If the drive of a router's moving gantry runs away, a rubber buffer at each end of each side of the bed has to catch it. This part holds one buffer out from the bed. We need 80 a year.

- It stands on the flat, upright outer face of a steel side tube, and the bed is a weldment. That face is the datum.
- The buffer's axis runs along the bed, 88 mm out from the face and 25 mm below the underside of the deck.
- The buffer is 30 mm across and 40 mm long, with an M8 stud 20 mm long.
- Fully squeezed, it pushes with 8 kN along its axis.
- A rail carriage passes below; its top is 27 mm under the buffer's axis.
- Stone dust and some coolant mist.

This is a short cantilever that must not bend when it is hit. A length of S235 flat bar, 50.8 × 31.75 mm, is sawn to 106 mm and welded by its end to the side tube. The deep side lies along the bed, in the direction of the blow.

At the root the moment is 8,000 × 88 = 704 N m. The section modulus is 31.75 × 50.8² / 6 = 13,660 mm³, so the stress is 52 MPa, well below the steel's 235. Laid the other way the same bar would see 82 MPa.

The bar runs 18 mm past the buffer's axis, so the 30 mm buffer has steel behind all of it. Upright it takes 15.9 mm either side of the axis, which clears the deck above and leaves 11 mm over the rail carriage. The M8 hole is blind, with 22 mm of thread for the 20 mm stud.

The model, in CadQuery:

```python
"""X stop. x runs out from the side tube's face, y is upright, and z runs along the bed toward the buffer."""

import cadquery as cq

PITCH = {4: 0.7, 5: 0.8, 6: 1, 8: 1.25, 10: 1.5, 12: 1.75, 16: 2}
X_BUFFER_STUD = 8
X_BUFFER_STUD_L = 20
STOP_H = 31.75
STOP_D = 50.8
STOP_L = 106
STOP_BUFFER_X = 88


def drill_blind(part, points, screw, thread):
    """Blind tapped holes, drilled three pitches deeper than their thread."""
    return (
        part.pushPoints(points)
        .hole(screw, thread)
        .pushPoints(points)
        .hole(screw - PITCH[screw], thread + 3 * PITCH[screw])
    )


stop = (
    cq.Workplane("XY")
    .box(STOP_L, STOP_H, STOP_D, centered=(False, True, True))
    .faces(">Z")
    .workplane(origin=(0, 0, 0))
)

result = drill_blind(stop, [(STOP_BUFFER_X, 0)], X_BUFFER_STUD, X_BUFFER_STUD_L + 2)
```
